Two ultrasonic sensors at the front of the robot watch for the panel's edge, and each needs a housing; 400 a year. It fits on the vertical front of a sheet-metal hood. Datum: the hood's surface, centred between four M3 threads at ±35 mm across and ±10 mm in height.

The sensor has a body 28 × 20 × 17 mm and an M18 nose 10 mm long, which must point down parallel to the hood's front, to within 2°, 19 mm ahead of it, with a clear view. A 4 mm panel nut, 24 mm across its flats, holds it. Its plug, centred 6 mm above the body's underside, leaves backward through a 12 mm hole in the hood, 9 mm below the datum.

Sun, spray, knocks from panel frames and people's hands. Water that gets in has to run out again. The sensor must be changeable. We can pay for a small, simple tool.

Sun decides the plastic: ASA keeps its colour and toughness outdoors. At 400 a year a small two-part mould is worth it, provided nothing in the shape needs a slide.

So it is a box, open toward the hood, which leaves the mould straight forward. It is 38 mm deep, 61 wide and 35 high, with 2.5 mm walls and 1.5° of draft, which keeps the sensor within its 2°. The open back lets the sensor in and its plug out. A flange 80 mm wide carries the four screw holes beside the box, where a driver reaches them.

The holes in the underside would need a slide, so they are drilled in a jig afterwards. One is 18.5 mm for the nose, 19 mm from the hood. Two of 5 mm, 22 mm to each side, drain the box and clear the nut. The nose passes the wall and nut, 6.5 mm together, and still stands out. Outer edges are rounded to 3.5 mm.

The part in CadQuery (millimetres):

```python
"""Sensor housing."""

import cadquery as cq

CLEAR = {3: 3.4, 4: 4.5, 5: 5.5, 6: 6.6}
SIDES = (-1, 1)
SENSOR_BOX, SENSOR_WALL, SENSOR_DRAFT, SENSOR_SCREWS = (38, 61, 35), 2.5, 1.5, [(s * 35, z) for s in SIDES for z in (-10, 10)]
SENSOR_HOLE = 18.5
SENSOR_OUTLET = 5
SENSOR_OUTLET_Y = 22
SENSOR_SEAT = cq.Plane(
    cq.Location((0, 0, -SENSOR_BOX[2] / 2), (0, 1, 0), -SENSOR_DRAFT) * cq.Location((SENSOR_BOX[0] / 2, 0, 0))
)  # on the underside


def sensor_shell(inset):
    """The drafted box, or the room inside it; its open back lies on x = 0."""
    depth, width, height = SENSOR_BOX
    return (
        cq.Workplane("YZ")
        .rect(width - 2 * inset, height - 2 * inset)
        .extrude(depth - inset, taper=SENSOR_DRAFT)
        .edges("not <X")
        .fillet(3.5 - inset)
    )


def sensor_moulding():
    flange = (
        cq.Workplane("YZ")
        .rect(SENSOR_BOX[1] + 19, SENSOR_BOX[2] + 1)
        .extrude(SENSOR_WALL)
        .edges("|X")
        .fillet(3)
    )
    screws = cq.Workplane("YZ").pushPoints(SENSOR_SCREWS).circle(CLEAR[3] / 2).extrude(SENSOR_WALL)
    return sensor_shell(0).union(flange.cut(screws)).cut(sensor_shell(SENSOR_WALL))


openings = (
    cq.Workplane(SENSOR_SEAT)
    .circle(SENSOR_HOLE / 2)
    .pushPoints([(0, s * SENSOR_OUTLET_Y) for s in SIDES])  # drains
    .circle(SENSOR_OUTLET / 2)
    .extrude(1.5 * SENSOR_WALL, both=True)
)
housing = sensor_moulding().cut(openings)

result = housing
```
